The weather sensor has a 1 inch, 14-thread socket, 22 mm deep. It has to stand on top of a stainless pole of 42.4 mm outside diameter and 2 mm wall. We need the adapter between them, in line with the pole and fixed to it for good. The sensor's cable runs down through the middle with its M12 plug already on, and that plug needs a 17 mm way. The sensor weighs 0.3 kg; 3 g and a gale together load it with under 20 N. It stands in the open at sea and must shed water. One per boat, six boats a year.

With so small a load, the thread and the plug set the sizes. The piece is turned from 45 mm round bar in 316, the same metal as the pole, so that it can be welded on and then passivated. The bore is drilled, since stock hollow bar of that size starts at a 20 mm bore, which would leave only 1.3 mm of wall at the relief groove.

- A 38 mm spigot, 15 mm long, drops into the pole's 38.4 mm bore and centres the stalk.
- Above it a 42.4 mm collar matches the pole's outside, so the weld joins flush edges. A cone then narrows to the neck and leaves no ledge for water.
- The neck is 25.4 mm across, the thread's own size. The top 24 mm is threaded for the 22 mm socket, with a relief groove for the tool to run out.
- The 17 mm bore passes the plug. At the groove the wall is still 2.8 mm.

The stalk stands 160 mm above the pole.

CAD program (CadQuery, mm):

```python
"""Weather stalk."""

import cadquery as cq

WEATHER_POLE = (42.4, 2, 2460)
MOUNT_THREAD = (25.4, 25.4 / 14)  # marine antenna mount, 1 inch, 14 threads
STALK_L = 160
STALK_OUT = [(37, -15), (38, -14), (38, 0), (WEATHER_POLE[0], 0), (WEATHER_POLE[0], 6), (MOUNT_THREAD[0], 26), (MOUNT_THREAD[0], STALK_L - 1.5), (MOUNT_THREAD[0] - 3, STALK_L)]
STALK_BORE, STALK_RELIEF = 17, (22.6, STALK_L - 28, STALK_L - 24)  # the bore passes an M12 plug


def revolved(outside):
    """A body of revolution about z."""
    points = [(d / 2, z) for d, z in outside]
    points += [(0, outside[-1][1]), (0, outside[0][1])]
    return cq.Workplane("XZ").polyline(points).close().revolve(360, (0, 0, 0), (0, 1, 0))


def groove(d, z0, z1):
    return cq.Workplane("XY", origin=(0, 0, z0)).circle(100).circle(d / 2).extrude(z1 - z0)


stalk = (
    revolved(STALK_OUT)
    .cut(groove(*STALK_RELIEF))
    .cut(cq.Workplane("XY", origin=(0, 0, -20)).circle(STALK_BORE / 2).extrude(STALK_L + 25))
)

result = stalk
```
